In a miniature gearbox this piece gathers the torque of three planet gears and passes it to a screw, up to 35 mN m in a jam and at 2,200 rpm in free running. The planets turn on ground 1 mm pins, 2.5 mm long, held here at 2.8 mm from the axis and 120° apart; the screw ends in a tang, 2.4 mm round with flats 1.6 mm apart and 1.4 mm long with a 0.3 mm chamfer at its end, which must find its way in unseen when the gearbox is pushed home. The tang starts at the gearbox's front plane, where the screw's 3 mm journal ends. From that plane a fixed cover 0.3 mm thick has a 5 mm hole, the planets begin at 1.5 mm, and the surrounding ring's teeth reach in to 7.9 mm across; it runs greased, and 3,000 are needed a year.

The room is 1.4 mm long, and the tang needs all of it. So a 4 mm hub, 0.4 mm long, reaches through the cover, and a disc of 7.7 × 1 mm behind it carries the pins. The disc clears the ring's teeth by 0.1 mm all round.

It is a turned piece in 303 stainless, with reamed pin holes and a broached tang hole. The load is light: 35 / 3 / 2.8 = 4.2 N on each pin. The pin holes are 0.99 mm, a press fit for ground pins, which needs no other fixing.

The tang hole is 2.5 mm with flats 1.7 mm apart. Its 0.1 mm of play passes torque but lets the gears find their own centre. A 90° cone, 3.1 mm wide at the hub's face, catches the 2.4 mm tang if it comes up to 0.35 mm off centre. It can't line up the flats: while the gearbox is pushed home, the screw is turned, half a turn at most, until the tang drops in. Between the cone and the tang's own chamfer, about 0.75 mm of its length drives at the edges of its flats.

CAD program (FreeCAD, mm):

```python
"""Output carrier. Its hub reaches through the cover, and a cone leads the screw's tang into it."""

import FreeCAD as App
import Part
from FreeCAD import Vector
from math import cos, radians, sin

EDGE_BREAK = 0.1
PIN_PRESS = 0.01  # off the hole for a ground 1 mm pin
TANG_D = 2.4
TANG_FLATS = 1.6
PLANETS = 3
ORBIT = 2.8
END_FLOAT = 0.1
PIN_D = 1
CARRIER_D = 7.7
CARRIER_T = 1
TANG_PLAY = 0.1
COVER_T = 0.3
HUB_D, HUB_L, HUB_MOUTH = 4, COVER_T + END_FLOAT, 3.1


def polar(radius, angle):
    return Vector(radius * cos(radians(angle)), radius * sin(radians(angle)), 0)


PIN_PLACES = [polar(ORBIT, k * 360 / PLANETS) for k in range(PLANETS)]


def rims(part, *places):
    """The circular edges at each (diameter, z)."""
    circles = [e for e in part.Edges if isinstance(e.Curve, Part.Circle)]
    return [e for e in circles for d, z in places if abs(2 * e.Curve.Radius - d) < 1e-4 and abs(e.Curve.Center.z - z) < 1e-4]


def flatted_round(d, flats, length):
    slab = Part.makeBox(flats, 2 * d, length, Vector(-flats / 2, -d, 0))
    return Part.makeCylinder(d / 2, length).common(slab)


def carrier_disc():
    disc = Part.makeCylinder(CARRIER_D / 2, CARRIER_T)
    disc = disc.makeChamfer(EDGE_BREAK, rims(disc, (CARRIER_D, 0)))
    pins = [Part.makeCylinder((PIN_D - PIN_PRESS) / 2, CARRIER_T + 2, p - Vector(0, 0, 1)) for p in PIN_PLACES]
    return disc.cut(pins)


part = Part.makeCylinder(HUB_D / 2, HUB_L)
part = part.fuse(carrier_disc().translated(Vector(0, 0, HUB_L))).removeSplitter()
part = part.cut(Part.makeCone(HUB_MOUTH / 2, 0, HUB_MOUTH / 2))
part = part.cut(flatted_round(TANG_D + TANG_PLAY, TANG_FLATS + TANG_PLAY, HUB_L + CARRIER_T))

result = part.removeSplitter()
Part.show(result)
```
